This is one of ten equal panels that make the lower skin of a blimp, at the place where a propeller bracket comes through. Heights are below the ring plane.

The middle line must match the neighbouring panels: flat at 710 mm out to radius 75, an arc of 700 mm radius through 19°, 30 mm straight, an arc of 3,000 mm radius, then a tangent straight to radius 1,450 at 6 mm. Seams lie 18° either side. A 24 mm tape inside joins each seam, a zip tape laps the rim by 10 mm from 68 mm either side of the panel's middle out to the seams, and a patch of 75 mm radius covers the pole.

The bracket's neck is 28 mm wide and leaves the hull between the rim and 22 mm below the ring plane. The skin slopes at 37° there. Gas pressure reaches 40 Pa. Fifty a year, as light as possible.

Near the rim the skin is almost a cone. At 40 Pa it is pulled toward the rim with 40 × 1.45 / (2 × sin 37°) = 48 N per metre, and around the hull with twice that, only 96 N per metre. Light ripstop nylon, 0.08 mm thick, is enough, and weight decides for it.

The panel is cut flat by laser, which seals the edges against fraying, so no hem is needed. It stops 0.15 mm short of the middle of each seam, and the tape laps 12 mm onto each side. At the pole it starts at radius 55, so the patch overlaps it by 20 mm. Its two rim corners curl in to meet the round rim.

The neck needs a notch open to the rim. On a 37° slope, a depth from 6 to 22 mm takes 16 / sin 37° = 27 mm of cloth. The notch is 30 mm deep and 30 mm wide, which leaves 1 mm each side of the neck. Its inner corners have a 4 mm radius so that a tear doesn't start there.

The model, in CadQuery:

```python
"""Bracket gore, built pole up along +X: z = 0 is the ring plane, and z counts the brief's heights below it."""

from math import acos, asin, atan2, cos, degrees, radians, sin, tan
import cadquery as cq

RIM = 1450
RIM_GAP = 6  # each cover ends this far from the equator; the zip closes the gap
LOWER = dict(height=710, cap=700, cap_angle=19, flank=3000)
POLE, EYE = 75, 55  # radius of the flat under each pole patch, and where the gores start on it
BETWEEN_ARCS, CORNER_GAP = 30, 16  # straights: between the arcs, and each side of a gore's middle at the rim
CLOTH = 0.08  # ripstop nylon of 40 g/m2; the laser seals its edges
GORES = 10  # each is cut flat, and its two corners curl in to the round rim
SEAM = 180 / GORES  # from a gore's middle to its seam
SEAM_GAP = 0.15
NOTCH, NOTCH_R = (30, 30), 4  # in the lower gore at each bracket


def polar(r, angle, centre=(0, 0)):
    return centre[0] + r * cos(radians(angle)), centre[1] + r * sin(radians(angle))


def outward(slope):
    """The cloth's normal where it slopes so much, as (x, height)."""
    return cq.Vector(sin(radians(slope)), cos(radians(slope)))


def arcs(half):
    """Centre, radius, first and last slope of the two arcs of a gore's middle line."""
    cap, turn = cq.Vector(POLE, half["height"] - half["cap"]), half["cap_angle"]
    flank = cap + outward(turn) * (half["cap"] - half["flank"]) + outward(turn + 90) * BETWEEN_ARCS
    way = cq.Vector(RIM, RIM_GAP) - flank
    return (cap, half["cap"], 0, turn), (flank, half["flank"], turn, degrees(atan2(way.x, way.y) - acos(half["flank"] / way.Length)))


def middle_line(half, out, start, past):
    """The points of the middle line, so far outside the cloth, from x = start to so far past the rim: an end, three on each arc, an end."""
    points = [cq.Vector(start, half["height"] + out)]
    for centre, radius, a, b in arcs(half):
        points += [centre + outward(slope) * (radius + out) for slope in (a, (a + b) / 2, b)]
    points.append(cq.Vector(RIM, RIM_GAP) + outward(b) * out + outward(b + 90) * past)
    return points


def corner(half):
    """A gore's corner curls from a line between rim and seam: the plane across that line, and the curl's radius and angle."""
    centre, radius, _, slope = arcs(half)[1]
    normal, start = outward(slope), cq.Vector(RIM, CORNER_GAP, RIM_GAP)
    knee = centre + normal * radius
    along = cq.Vector(knee.x, knee.x * tan(radians(SEAM)) + CORNER_GAP, knee.y) - start
    plane = cq.Plane(start, along.cross(cq.Vector(normal.x, 0, normal.y)), along * -1)
    tip = plane.toLocalCoords(cq.Vector(*polar(RIM, SEAM), RIM_GAP))
    curl = -(tip.x ** 2 + tip.y ** 2) / (2 * tip.y)
    return plane, curl, degrees(asin(tip.x / curl))


def half_gore(half, out, thickness, gap=0):
    plane, curl, angle = corner(half)

    # the middle, up to the line where the corner starts to curl
    outer = middle_line(half, out, EYE, 2)
    inner = middle_line(half, out - thickness, EYE, 2)[::-1]
    profile = cq.Workplane("XZ").moveTo(inner[-1].x, inner[-1].y)
    for p in (outer, inner):
        profile = (
            profile.lineTo(p[0].x, p[0].y)
            .lineTo(p[1].x, p[1].y)
            .threePointArc(p[2], p[3])
            .lineTo(p[4].x, p[4].y)
            .threePointArc(p[5], p[6])
            .lineTo(p[7].x, p[7].y)
        )
    beyond = (
        cq.Workplane(cq.Plane(plane.origin, plane.zDir, plane.xDir))
        .rect(4 * RIM, 4 * RIM)
        .extrude(2 * RIM)
    )
    middle = profile.close().extrude(-RIM / 2).cut(beyond)

    # the curled corner
    centre = (0, -curl)
    first, mid, last = 90, 90 - (angle + 1) / 2, 89 - angle
    r_out, r_in = curl + out, curl + out - thickness
    curled = (
        cq.Workplane(plane)
        .workplane(offset=5)
        .moveTo(*polar(r_out, first, centre))
        .threePointArc(polar(r_out, mid, centre), polar(r_out, last, centre))
        .lineTo(*polar(r_in, last, centre))
        .threePointArc(polar(r_in, mid, centre), polar(r_in, first, centre))
        .close()
        .extrude(-RIM / 2)
    )

    # the room between the seams, above the rim
    apex, far = gap / sin(radians(SEAM)), 2 * RIM
    side = (far - apex) * tan(radians(SEAM))
    room = (
        cq.Workplane("XY", origin=(0, 0, RIM_GAP))
        .polyline([(apex, 0), (far, -side), (far, side)])
        .close()
        .extrude(2 * half["height"])
    )
    return middle.union(curled).intersect(room)


def whole(half_piece):
    return half_piece.mirror("XZ", union=True)


def make_lower_cover():
    return whole(half_gore(LOWER, 0, CLOTH, SEAM_GAP))


normal = outward(arcs(LOWER)[1][3])
notch = (
    cq.Workplane(cq.Plane((RIM, 0, RIM_GAP), (0, 1, 0), (normal.x, 0, normal.y)))
    .placeSketch(cq.Sketch().rect(NOTCH[0], 2 * NOTCH[1]).vertices().fillet(NOTCH_R))
    .extrude(1, both=True)
)

result = make_lower_cover().cut(notch)
```
